A table stands on curved hollow legs, and this is the broad outer side of one. It is glued to two end blocks and two bent skins, all 86 mm wide, and must hold them in place while the glue sets. From the middle of the foot, the leg's convex edge is an arc of 900 mm radius from (-130, 0) to (268, 575). The concave edge has a radius of 700 mm and runs from (130, 0) to (378, 563), with a blunt upright tip above it. The skins are 4 mm thick and lie flush with these edges; the blocks fill the lowest and highest 24 mm. With its opposite side, the piece carries up to 300 N m at the foot. It is painted white, wiped with wet cloths and knocked by shoes. Yearly need: 3,000.

A flat side with curved edges suits a board cut to outline, so the cheek is routed from 12 mm MDF and sprayed after the leg is glued up.

The outer 6 mm keeps the full outline. The inner 6 mm is cut back by 4 mm along both arcs and 24 mm at foot and head. The raised field left standing locates the skins and blocks without a jig for each, and their ends are covered from outside.

At the foot, even the 6 mm layers of two cheeks, 260 mm deep, have a section modulus of 2 × 6 × 260²/6 = 135,000 mm³. So 300 N m gives about 2 MPa, which is low for MDF.

The curved show edges are rounded to 4 mm, which holds paint better than a sharp edge and takes knocks. The foot and head edges stay square, where the leg butts against its neighbours.

CAD program (CadQuery, mm):

```python
"""Outer cheek."""

from math import sqrt
import cadquery as cq

LEG_H = 575
LEG_FOOT = 260
LEG_EDGE_R = 4
LEG_HEEL, LEG_TIP, TIP_H = 268, 378, 12  # its top runs from heel to blunt tip
BACK_R, BELLY_R = 900, 700  # the convex and the concave side
CHEEK_T, REBATE, SKIN_T, BLOCK_H = 12, 6, 4, 24  # hollow build


def arc_centre(start, end, radius):
    chord = cq.Vector(*end) - cq.Vector(*start)
    across = cq.Vector(chord.y, -chord.x).normalized()
    return cq.Vector(*start) + chord * 0.5 + across * sqrt(radius**2 - chord.Length**2 / 4)


def on_arc(centre, radius, y):
    return (centre.x - sqrt(radius**2 - (y - centre.y) ** 2), y)


BACK = arc_centre((-LEG_FOOT / 2, 0), (LEG_HEEL, LEG_H), BACK_R)
BELLY = arc_centre((LEG_FOOT / 2, 0), (LEG_TIP, LEG_H - TIP_H), BELLY_R)


def leg_outline():
    return (
        cq.Workplane("XY")
        .moveTo(-LEG_FOOT / 2, 0)
        .threePointArc(on_arc(BACK, BACK_R, LEG_H / 2), (LEG_HEEL, LEG_H))
        .lineTo(LEG_TIP, LEG_H)
        .lineTo(LEG_TIP, LEG_H - TIP_H)
        .threePointArc(on_arc(BELLY, BELLY_R, LEG_H / 2), (LEG_FOOT / 2, 0))
        .close()
    )


def leg_field(z):
    """What the rebates for skins and blocks leave standing on a cheek's inner face."""
    heights = (BLOCK_H, LEG_H / 2, LEG_H - BLOCK_H)
    back = [on_arc(BACK, BACK_R - SKIN_T, y) for y in heights]
    belly = [on_arc(BELLY, BELLY_R + SKIN_T, y) for y in heights]
    return (
        cq.Workplane("XY", origin=(0, 0, z))
        .moveTo(*back[0])
        .threePointArc(back[1], back[2])
        .lineTo(*belly[2])
        .threePointArc(belly[1], belly[0])
        .close()
    )


inward = -1

board = (
    leg_outline()
    .extrude(inward * (CHEEK_T - REBATE))
    .faces(">Z")
    .edges("%CIRCLE")
    .fillet(LEG_EDGE_R)
    .union(leg_field(inward * (CHEEK_T - REBATE)).extrude(inward * REBATE))
)

result = board
```
